This is the body of a small robot's moving head, with a sprung probe in front. Datum: the centre of the plane of the rod joints; z points to the probe, mm.

- Three pairs of ball studs, 120° apart, the first straight up. Their feet bear at radius 41 on faces 16 apart, with M3 screws.
- A 3 mm plate with a 26.4 hole sits at z = 7.5, with M3 screws at radius 24, in line with the studs. It has openings for the carrier's two screws and the sensor.
- The probe's carrier has its back at z = 18.5, moves 5 back, and rocks 6°. It needs a stop there.
- Its spring is 19 across and 14 long.
- Its stem is 10 across, with a 22 flange whose front, at z = 1.5, must rest on the hub. It goes in from behind, and its 16 collar, next to the carrier, must pass through the hub.
- Two screws, heads 5.7 across, reach the carrier from behind at radius 15, at 30° and 150°.
- A sensor, 4 × 12, at (0, −18.5), ends at z = 10.5.

The probe may push 15 N. 30 a year; wet gel.

Pockets from both faces, cross holes in three arms and a 15 N load point to printed PA12.

A 36 mm disc, 9 mm thick, carries three arms 16 mm wide, so the ball studs bear directly on their sides. The screws go into M3 heat-set inserts. Raised pads on the arms seat the plate at z = 7.5.

A 26 mm boss passes through the plate's hole and ends at z = 13.5. That is 5 mm short of the carrier and forms its stop. Inside, the spring stands on a 3 mm floor at z = 4.5, in a 19.6 mm seat that widens to 22.5 mm after 2 mm. The floor's other side, at z = 1.5, is the flange's rest, within a 29 mm recess. The stem's hole is 16.5 mm, so the collar passes, the stem hangs free and the probe can rock.

Two 6.4 mm passages let the screws and their key through from behind. The sensor drops into a 4.2 mm bore, 9 mm deep, with a smaller hole below it for its lead.

The model, in build123d:

```python
"""Effector hub."""

import math
from build123d import *

PLATE = 3
INSERT_D = 4
INSERT_HOLE = 6
BOND = 0.1  # play of a seat that is set in epoxy
ARMS = (0, 120, 240)
EFFECTOR_R = 41
CRANK_W = 16
HUB_T, HUB_D, HUB_BOSS, SPIDER_SCREW_R = 9, 36, 26, 24
SPIDER_Z, SPIDER_SEAT_R = 7.5, 30
PROBE_PLATE_Z = 18.5
PLUNGE = 5
SPRING_D = 19
SPRING_L = 14
SPRING_SEAT = PROBE_PLATE_Z - SPRING_L
HUB_FLOOR, HUB_BORE, HUB_POCKET, HUB_RECESS = 3, 16.5, 22.5, 29
SENSOR_AT, SENSOR_D, SENSOR_L = (0, -18.5), 4, 12  # under the probe's axis, where rocking about the Y axis does not change its gap to the carrier
CLAMP_SCREW_R, CLAMP_SCREW_ANGLES, SCREW_WAY = 15, (30, 150), 6.4  # the carrier's screws go in from behind, between the hub's arms


def polar(r, angle):
    return r * math.cos(math.radians(angle)), r * math.sin(math.radians(angle))


BOTTOM = (Align.CENTER, Align.CENTER, Align.MIN)
TOP = (Align.CENTER, Align.CENTER, Align.MAX)
CLAMP_SCREWS = [polar(CLAMP_SCREW_R, angle) for angle in CLAMP_SCREW_ANGLES]


def screw_ways():
    """A notch from the middle to each of the carrier's screws."""
    with BuildSketch() as sketch:
        with Locations(*[Rot(0, 0, angle) * Pos(CLAMP_SCREW_R / 2, 0) for angle in CLAMP_SCREW_ANGLES]):
            SlotCenterToCenter(CLAMP_SCREW_R, SCREW_WAY)
    return sketch.sketch


with BuildPart() as hub:
    Cylinder(HUB_D / 2, HUB_T)
    with PolarLocations(0, len(ARMS)):
        with Locations((0, EFFECTOR_R / 2)):
            Box(CRANK_W, EFFECTOR_R, HUB_T)
        with Locations((0, SPIDER_SEAT_R / 2)):
            Box(CRANK_W - 4, SPIDER_SEAT_R, SPIDER_Z, align=BOTTOM)
        with Locations((0, EFFECTOR_R)):
            Cylinder(HUB_T / 2, CRANK_W, rotation=(0, 90, 0))
            Cylinder(INSERT_D / 2, CRANK_W, rotation=(0, 90, 0), mode=Mode.SUBTRACT)
        with Locations((0, SPIDER_SCREW_R, SPIDER_Z)):
            Hole(INSERT_D / 2, INSERT_HOLE)
    Cylinder(HUB_BOSS / 2, PROBE_PLATE_Z - PLUNGE, align=BOTTOM)  # its front end is the probe's inner stop
    with Locations((*SENSOR_AT, -HUB_T / 2)):
        Cylinder(SENSOR_D, HUB_T / 2 + SPIDER_Z, align=BOTTOM)
    with Locations(*CLAMP_SCREWS):
        Cylinder(SCREW_WAY / 2 + 2.5, HUB_T)
        Hole(SCREW_WAY / 2)
    extrude(Plane.XY.offset(SPRING_SEAT + 2) * screw_ways(), SPRING_L, mode=Mode.SUBTRACT)
    with Locations((*SENSOR_AT, SPIDER_Z)):
        CounterBoreHole(1.4, SENSOR_D / 2 + BOND, SENSOR_L - PLATE)
    with Locations((0, 0, SPRING_SEAT)):
        Cylinder(SPRING_D / 2 + 0.3, SPRING_L, align=BOTTOM, mode=Mode.SUBTRACT)
        with Locations((0, 0, 2)):
            Cylinder(HUB_POCKET / 2, SPRING_L, align=BOTTOM, mode=Mode.SUBTRACT)
        with Locations((0, 0, -HUB_FLOOR)):
            Cylinder(HUB_RECESS / 2, HUB_T, align=TOP, mode=Mode.SUBTRACT)
    Hole(HUB_BORE / 2)

result = hub.part
```
